From the fixed end of a vacuum bottle, 600 A must reach a bus joint 370 mm away in a straight line; distances here run from the bottle's axis. The bottle ends in a flat copper head, 40 mm across, with an M10 thread, and pushes up with 1,220 N; a cast epoxy head encloses this part from beyond the bottle out to 124 mm, and from there on it is free. An M12 bolt at 355 mm clamps it to a bus spacer 50 mm wide, on which the terminal of the opposite way begins at 370 mm, and there it bears 110 N of weight and, in a fault, 860 N lengthwise, acting 85 mm above it, plus 280 N sideways spread over its free length; 15 kV, 600 a year.

This is a flat copper bar, 50 x 10 mm and 394.5 mm long. It is cut from plate, its edges are buffed round against corona, and it is plated for the joints. The section carries 1.2 A/mm², and 1.6 beside the M12 hole.

It ends 0.5 mm short of the joint's middle, so the opposite terminal fits without touching. At the other end it runs 25 mm past the bottle's axis and covers the whole 40 mm head. The corners there have a 12 mm radius, which spares the resin a sharp notch.

An 11 mm hole takes the bottle's bolt. A second one, 87 mm along, fills with resin and keys the bar against the lengthwise pull.

The free end is a cantilever: 110 N x 246 mm = 27 N m, or 32 MPa. In a fault, 860 N x 85 mm adds 88 MPa and the sideways push 8 MPa. That is too much for annealed copper, so the bar has to be half-hard.

CAD program (CadQuery, mm):

```python
"""Long upper terminal."""

import cadquery as cq

CLEAR = {4: 4.5, 6: 6.6, 8: 9, 10: 11, 12: 13.5}  # clearance hole for each thread
BAR_W = 50
BAR_T = 10
TERMINAL_BOLT_X = 208
BUS_BOLT = 15
BUSES = ((-75, 1), (0, -1), (75, 1))  # for each phase: x, and above or below the terminals
POLE_X = 295

phase = 0

end = BUSES[phase][0] - POLE_X
result = (
    cq.Workplane("XY", origin=(end + 0.5, 0, 0))
    .box(25 - (end + 0.5), BAR_W, BAR_T, centered=(False, True, False))
    .edges("|Z and >X")
    .fillet(12)
    .faces(">Z")
    .workplane(origin=(0, 0, 0))
    .pushPoints([(0, 0), (TERMINAL_BOLT_X - POLE_X, 0)])  # the resin keys into the second
    .hole(CLEAR[10])
    .faces(">Z")
    .workplane(origin=(0, 0, 0))
    .pushPoints([(end + BUS_BOLT, 0)])
    .hole(CLEAR[12])
)
```
